Please design the nut for an M6 x 1 stainless lead screw that drives a slide in ultra-high vacuum. The screw has a dry lubricant film 0.015 mm thick and a trace of vacuum grease, and pushes 100 N at up to 4 mm/s over 10,000 strokes of 50 mm.

The nut sits in a steel block 10 mm thick with a 10.4 mm hole on the screw's axis. Two M3 screws come through the block from the far side, 9 mm to either side of the axis, level with it. Their clearance holes allow the nut to be lined up with the screw. On the nut's own side of the block the carriage's wing passes 12 mm above the axis. A stop pin ends 14 mm to one side of it, and the nut travels past that pin. Play on the thread should be about 0.01 mm. The need is 120 a year.

Bronze on stainless steel does not seize as two stainless threads would, so the nut is phosphor bronze. It is turned, with boss, flange face and thread cut in one chucking to keep the face square to the thread. Each nut is then lapped to its own screw while that is still bare, as lapping would strip the film. It is lapped until it has 0.045 mm of play along the axis. The film then takes up 0.035 mm on the two flanks, which leaves the 0.01 mm.

A 10 mm boss fills the block's thickness and has 0.2 mm of freedom in its hole. With the 5.5 mm flange the thread is 15.5 mm long. At about 8.9 mm² a turn, 100 N gives 0.7 MPa, low enough for a sparsely greased thread.

The flange is 24 mm across, to take the two M3 threads at ±9, and passes the stop pin by 2 mm. A full disc of that size would touch the wing 12 mm above. Two flats bring it down to 12 mm wide, which leaves 6 mm there.

The model, in build123d:

```python
"""Slide nut. z runs along the screw's axis, from 0 on the flange's face against the block into the block; x is level and y upright."""

from dataclasses import dataclass
from build123d import *

PITCH = {2: 0.4, 2.5: 0.45, 3: 0.5, 4: 0.7, 6: 1, 10: 1}  # M10 is fine
LEAD_IN = 0.3
WAYS = {"+X": (1, 0, 0), "-X": (-1, 0, 0), "+Y": (0, 1, 0), "-Y": (0, -1, 0), "+Z": (0, 0, 1), "-Z": (0, 0, -1)}
SIDES = (-1, 1)
NUT_BLOCK_T = 10
NUT_D, NUT_FLANGE_D, NUT_FLANGE_W, NUT_FLANGE_T, NUT_SCREW_Y = 10, 24, 12, 5.5, 9  # flange
SCREW_D = 6


@dataclass
class Holes:
    """Like holes that enter one face. tap: thread's depth; bore: (diameter, depth) of a counterbore; through: it comes out."""
    what: str
    face: str
    at: list
    d: float
    depth: float
    through: bool = True
    tap: float = 0
    ream: bool = False
    bore: tuple = None

    @property
    def core(self):
        return round(self.d - PITCH[self.d], 2) if self.tap else self.d


def tapped(what, face, at, size, depth, thread=None, through=None):
    return Holes(what, face, at, size, depth, thread is None if through is None else through, thread or depth)


def drill(groups):
    """Cuts the holes in the part that is being built."""
    for h in groups:
        with Locations(*[Plane(p, z_dir=WAYS[h.face]).location for p in h.at]):
            if h.bore:
                CounterBoreHole(h.d / 2, h.bore[0] / 2, h.bore[1], h.depth)
            else:
                Hole(h.core / 2, h.depth)
            if h.tap:
                Hole(h.d / 2, h.tap)


def block(x, y, z, mode=Mode.ADD):
    """A box between pairs of coordinates."""
    with Locations((sum(x) / 2, sum(y) / 2, sum(z) / 2)):
        Box(abs(x[1] - x[0]), abs(y[1] - y[0]), abs(z[1] - z[0]), mode=mode)


def both(half):
    return (-half, half)


def turned(profile):
    """Revolves an outline of (diameter, z) about z."""
    with BuildSketch(Plane.XZ) as section:
        Polygon(*[(d / 2, z) for d, z in profile], align=None)
    revolve(section.sketch, Axis.Z)


SLIDE_NUT = [(SCREW_D, -NUT_FLANGE_T), (NUT_FLANGE_D, -NUT_FLANGE_T), (NUT_FLANGE_D, 0), (NUT_D, 0), (NUT_D, NUT_BLOCK_T - LEAD_IN),
             (NUT_D - 2 * LEAD_IN, NUT_BLOCK_T), (SCREW_D, NUT_BLOCK_T)]
SLIDE_NUT_HOLES = [tapped("flange screws", "-Z", [(i * NUT_SCREW_Y, 0, -NUT_FLANGE_T) for i in SIDES], 3, NUT_FLANGE_T)]

with BuildPart() as nut:
    turned(SLIDE_NUT)
    for j in SIDES:
        block(both(NUT_FLANGE_D), (j * NUT_FLANGE_W / 2, j * NUT_FLANGE_D), (-NUT_FLANGE_T, 0), Mode.SUBTRACT)
    drill(SLIDE_NUT_HOLES)

result = nut.part
```
